- The rear support of a film roll: it centres the roll and turns with it on a fixed steel axle of 12.8 mm.
- The film's core has a bore of 76.2 mm. Core widths vary from job to job. A matching part supports the other end.
- A loose side disc, 3 mm thick with a 76.3 mm bore, lies between this part and the core. It must be centred and held too.
- Behind it is a felt ring, 44 mm outside, on which it rubs as a brake under 11 N.
- Speed is up to about 30 rpm, dry.
- 200 a year.

It has to run dry on steel and on felt, so I turn it from acetal rod.

**Plug:** 76 mm in diameter, 0.2 mm under the core's bore, so rolls change by hand. It is 5.5 mm long: 3 mm passes through the side disc and 2.5 mm enters the core. Because it is so short, a core of any width fits between this part and its partner.

**Flange:** 80 mm across and 6 mm thick. It overlaps the side disc's bore by 1.85 mm all round and clamps it against the core. Its back is flat and covers the whole felt.

**Bore:** 13 mm on the 12.8 mm axle, 11.5 mm long in all, with 0.5 mm chamfers.

CAD program (CadQuery, mm):

```python
"""Film hub. Its flange runs on the felt, and its plug reaches through the rear clear disc into the film's core."""

import cadquery as cq

CLEAR_DISC_T = 3
CORE_PLUG_D, CORE_PLUG_L = 76, CLEAR_DISC_T + 2.5  # one from each side centres a core of any width
REEL_BORE = 13
FILM_FLANGE_D = 80
FLANGE_T = 6

hub = (
    cq.Workplane("XY")
    .circle(FILM_FLANGE_D / 2)
    .extrude(FLANGE_T)
    .faces(">Z")
    .workplane()
    .circle(CORE_PLUG_D / 2)
    .extrude(CORE_PLUG_L)
    .faces(">Z")
    .workplane()
    .hole(REEL_BORE)
    .faces("<Z or >Z")
    .edges()
    .chamfer(0.5)
)

result = hub
```
